- Right half of a toy robot's neck. Two halves close over two hinge blades and come apart again by hand.
- Datum: lower pivot; x toward the upper pivot, z to the right from the neck's middle plane (mm).
- Blades: 2.2 thick, rim radius 3, each with a cross pin 2.9 in diameter and 9.2 long, at x 0 and 13. The pins must turn freely.
- Left half: a cheek from z −1.2 to −4.6, with two through holes at x 6.5, 0.1 and 3.6 behind the pivot line; each is 2.4 wide behind its lead-in and narrows evenly to 2.34 at the outer face. Its back wall fills the gap to z 1.2; its front wall, 1.5 to 2.5 in front of the pivot line, ends at z 0.
- Two click springs of the left half lie in the gap at x 3.3 to 4.3 and 8.7 to 9.7, and bend 0.3 toward the middle.
- Load: a 13 g head, 2.6 N mm; about 6 N mm when turned by hand.
- Closing push under 80 N.
- 200,000 a year.

The loads are small, so the hand's push and the clearances set the shape. I mould it in ABS with a straight pull.

A cheek 3.4 mm thick starts 1.2 mm from the middle plane, which leaves 0.1 mm beside the blades. Two barrels of 5.6 mm carry 3.0 mm bores for the 2.9 mm pins. The lower barrel is closed and longer; the upper one is open, and the pin ends 0.4 mm inside it.

Two pegs at x = 6.5 cross the gap between the click springs and fill the left half's holes. Solid pegs would be hard to push home, so each grips on three narrow ribs, 0.05 mm over the hole, around a core of about 2.3 mm. I expect about 70 N for both, to be tested.

A front wall, 1 mm thick, reaches to the middle plane and hides the gap. The cheek has a window over each click spring.

CAD program (build123d, mm):

```python
"""Neck right. The last step mirrors the half, so that the finished part has its front at -y and its pegs behind the pivots at +y."""

from math import radians, tan
from build123d import *

TIGHT = 0.06  # here it only sets the ribs' width; the pegs' interference is NECK_PEG_TIGHT
PIN_RIBS = 3
PIN_RIB_W = 0.4
FINE_PLAY = 0.1  # by which a peg's core, at its tip, is thinner than NECK_PEG
LEAD = 0.3  # lead-in chamfers
DRAFT = 1
DEEP_DRAFT = 0.55  # on deep ribs and long bores
NECK_L = 13
NECK_R = 2.8
NECK_FRONT = 2.5
NECK_BACK = 6.5
NECK_CHEEK = 3.4
NECK_PEG = 2.4
NECK_PEG_TIGHT = 0.05
NECK_PEGS = [-0.1, -3.6]  # from the line of the pivots
NECK_W = 7
NECK_TOP_W = 5
BLADE = 2.2
BLADE_R = 3
PIVOT_D = 3
PIVOT_L = 9.2
CLICK_DEPTH = 0.3
LEAF_X = 3.3  # from a pivot to its detent's leaf
LEAF_T = 1
LEAF_L = 5.4
SUBTRACT = Mode.SUBTRACT


def level(z):
    return Plane.XY.offset(z)


def shape(*points):
    with BuildSketch() as sketch:
        Polygon(*points, align=None)
    return sketch.sketch


def patch(x0, x1, y0, y1, radius=0):
    with BuildSketch() as sketch:
        with Locations(((x0 + x1) / 2, (y0 + y1) / 2)):
            RectangleRounded(abs(x1 - x0), abs(y1 - y0), radius) if radius else Rectangle(abs(x1 - x0), abs(y1 - y0))
    return sketch.sketch


def turned(*points):
    """A solid of revolution about z through (radius, z) points."""
    with BuildPart() as solid:
        revolve(Plane.XZ * shape(*points), Axis.Z)
    return solid.part


def bore(d, z0, z1, through=True):
    """The room of a hole that is entered at z0, with a lead-in at each open end."""
    r, way = d / 2, 1 if z1 > z0 else -1
    end = [(r, z1 - way * LEAD), (r + LEAD, z1)] if through else [(r, z1)]
    return turned((0, z0), (r + LEAD, z0), (r, z0 + way * LEAD), *end, (0, z1))


def taper(length):
    """What the draft of a socket, and of the pin that fits it, takes off the radius."""
    return length * tan(radians(DEEP_DRAFT))


def dowel(r, z, length):
    """A pin for a socket with the same draft, standing on z; its radius is r at LEAD from z."""
    way = 1 if length > 0 else -1
    return turned((0, z), (r + taper(LEAD), z), (r - taper(abs(length) - 2 * LEAD), z + length - way * LEAD), (r - LEAD, z + length), (0, z + length))


def between_ribs(d):
    """The room round a solid pin for a hole d across. It leaves narrow ribs to grip by, so that a hand can push the pin home"""
    half, flank = (PIN_RIB_W + TIGHT) / 2, 0.15
    rib = shape((-flank, -half - flank), (flank, flank - half), (flank, half - flank), (-flank, half + flank))
    with BuildSketch() as room:
        Circle(d / 2 + FINE_PLAY)
        Circle((d - FINE_PLAY) / 2, mode=SUBTRACT)
        with PolarLocations(d / 2, PIN_RIBS):
            add(rib, mode=SUBTRACT)
    return room.sketch


def drafted(sketch, z, height, angle=DRAFT):
    """The sketch at z, extruded up by height (down, if negative) and narrowing by the mould's draft."""
    with BuildPart() as solid:
        extrude(sketch, abs(height), dir=(0, 0, 1))
        draft(solid.faces().filter_by(lambda face: abs(face.normal_at().Z) < 0.5), Plane.XY, angle)
    return Pos(0, 0, z) * (solid.part if height > 0 else solid.part.mirror(Plane.XY))


NECK_GAP = BLADE / 2 + 0.1
NECK_FACE = NECK_GAP + NECK_CHEEK


def at_both_pivots(sketch):
    """The sketch beside the neck's lower pivot, and its mirror image beside the upper one."""
    return [sketch, sketch.mirror(Plane.YZ.offset(NECK_L / 2))]


def neck_windows(z):
    """The room over each leaf, from z outward."""
    nose, tip, back = LEAF_X - BLADE_R + CLICK_DEPTH + 0.1, BLADE_R - CLICK_DEPTH - 0.1, LEAF_X + LEAF_T + 0.1
    with BuildPart() as rooms:
        for window in at_both_pivots(shape((LEAF_X - 0.1, -LEAF_L), (back, -LEAF_L), (back, nose), (tip, nose), (tip, -nose))):
            add(drafted(window, NECK_GAP, NECK_W, -DEEP_DRAFT))
            if z < NECK_GAP:
                extrude(level(z) * window, NECK_GAP - z, dir=(0, 0, 1))
    return rooms.part


def neck_half():
    """A long closed barrel and a short open one on an eight-sided cheek; z = 0 is the face on which the halves meet, and +y the front."""
    slot = BLADE_R + 0.5
    end = [(0, NECK_FRONT), (0, -NECK_FRONT), (2, 0.8 - NECK_BACK), (2.8, -NECK_BACK)]
    outline = shape(*end, *((NECK_L - x, y) for x, y in reversed(end)))
    with BuildPart() as half:
        add(drafted(outline, NECK_GAP, NECK_CHEEK))
        chamfer(half.edges().group_by(Axis.Z)[-1], 0.3)
        extrude(patch(slot, NECK_L - slot, NECK_FRONT - 1, NECK_FRONT), NECK_GAP)
        add(turned((0, NECK_GAP), (NECK_R, NECK_GAP), (NECK_R - 0.1, NECK_W - 0.5), (NECK_R - 0.6, NECK_W), (1.5, NECK_W), (1.4, NECK_W - 0.9), (0, NECK_W - 0.9)))
        add(bore(PIVOT_D, NECK_GAP, PIVOT_L / 2 + 0.3, through=False), mode=SUBTRACT)
        with Locations((NECK_L, 0)):
            add(turned((0, NECK_GAP), (NECK_R, NECK_GAP), (NECK_R - 0.05, NECK_TOP_W - 0.3), (NECK_R - 0.35, NECK_TOP_W), (0, NECK_TOP_W)))
            add(bore(PIVOT_D, NECK_GAP, NECK_TOP_W), mode=SUBTRACT)
        add(neck_windows(NECK_GAP), mode=SUBTRACT)
    return half.part


with BuildPart() as right:
    add(neck_half())
    with Locations(*((NECK_L / 2, y) for y in NECK_PEGS)):
        add(dowel((NECK_PEG + NECK_PEG_TIGHT) / 2 + taper(2 * NECK_GAP), NECK_GAP, -NECK_GAP - NECK_FACE))
        for room in between_ribs(NECK_PEG).faces():
            add(drafted(room, -NECK_FACE, NECK_CHEEK, DEEP_DRAFT), mode=SUBTRACT)
    mirror(about=Plane.XZ, mode=Mode.REPLACE)

result = right.part
```
